- Plate between a motor housing and the connector box on top of it. Centre of the box is the datum; x runs along the motor.
- Housing below: flat only within y = ±27.2 mm, with 3.4 mm grooves beyond, whose edges are rounded by 0.6 mm; it ends at x = 27. M4 threads are possible in the flat strip.
- Opening in the housing for the leads: x from −16 to 8, 34 mm wide. At the top it widens to a pocket 40 mm wide and 3 mm deep, which a rubber grommet fills flush. An earth screw with its lug stands at (14.5, 3) and must stay free.
- Connector box above: foot 67 mm square, four M4 screws at (±29, ±29) that enter 7.4 mm.
- Flat gaskets on both faces, squeezed to 0.4 mm; IP65.
- Load: gasket squeeze and handling of the plug.
- 2,500 a year.

The box's screws sit at 29 mm, over a groove in front and past the housing's end behind, so they can't go into it. This plate moves the fastening inward: it takes the box's screws in its own threads and is held by four M4 screws at (±19, ±22.5), on the flat strip.

At 10 mm thick it gives the 7.4 mm of thread the box screws need. The plate's own screw heads sink 4.6 mm in 8 mm counterbores, so the upper gasket lies flat.

One window, x from −16 to 21 and 34 mm wide, frees both the leads and the earth screw. It leaves 1.9 mm beside the rear counterbores. The lower gasket seals on 7.2 mm of metal between the grommet's pocket and the groove's rounded edge, which shrinks to 2.45 mm outside the plate's own screw holes, and on 6 mm to the housing's end.

It is a flat plate with holes, so it is milled from 6061-T6 flat bar and needs no die. The outline matches the box's foot, with 3 mm corners.

The part in CadQuery (millimetres):

```python
"""Box base."""

import cadquery as cq

CLEARANCE = {2.5: 2.9, 3: 3.4, 4: 4.5, 5: 5.5, 6: 6.6}
WINDOW_AT, WINDOW_L, WINDOW_W, WINDOW_R = 283, 24, 34, 5  # for the leads
BOX_AT, BASE_W, BASE_T, BASE_R, BOX_SCREW = 287, 67, 10, 3, 29
BASE_SCREW_X = 19
BASE_SCREW_Y = 22.5
BASE_SINK_D = 8
BASE_SINK = 4.6
BASE_WINDOW_END = 21  # leaves the earth screw free


def corners(x, y):
    return [(x, y), (-x, y), (-x, -y), (x, -y)]


def span(start, end, width, radius):
    """A rounded rectangle from x = start to x = end, as thick as the base."""
    return (
        cq.Workplane("XY", origin=(start, 0, 0))
        .box(end - start, width, BASE_T, centered=(False, True, False))
        .edges("|Z")
        .fillet(radius)
    )


BASE_HOLES = corners(BASE_SCREW_X, BASE_SCREW_Y)
BOX_HOLES = corners(BOX_SCREW, BOX_SCREW)
BASE_WINDOW = (WINDOW_AT - BOX_AT - WINDOW_L / 2, BASE_WINDOW_END, WINDOW_W, WINDOW_R)

base = (
    cq.Workplane("XY")
    .box(BASE_W, BASE_W, BASE_T, centered=(True, True, False))
    .edges("|Z")
    .fillet(BASE_R)
    .cut(span(*BASE_WINDOW))
)
base = (
    base.faces(">Z")
    .workplane(origin=(0, 0, BASE_T))
    .pushPoints(BASE_HOLES)
    .cboreHole(CLEARANCE[4], BASE_SINK_D, BASE_SINK)
)
base = (
    base.faces(">Z")
    .workplane(origin=(0, 0, BASE_T))
    .pushPoints(BOX_HOLES)
    .hole(4)
)

result = base
```
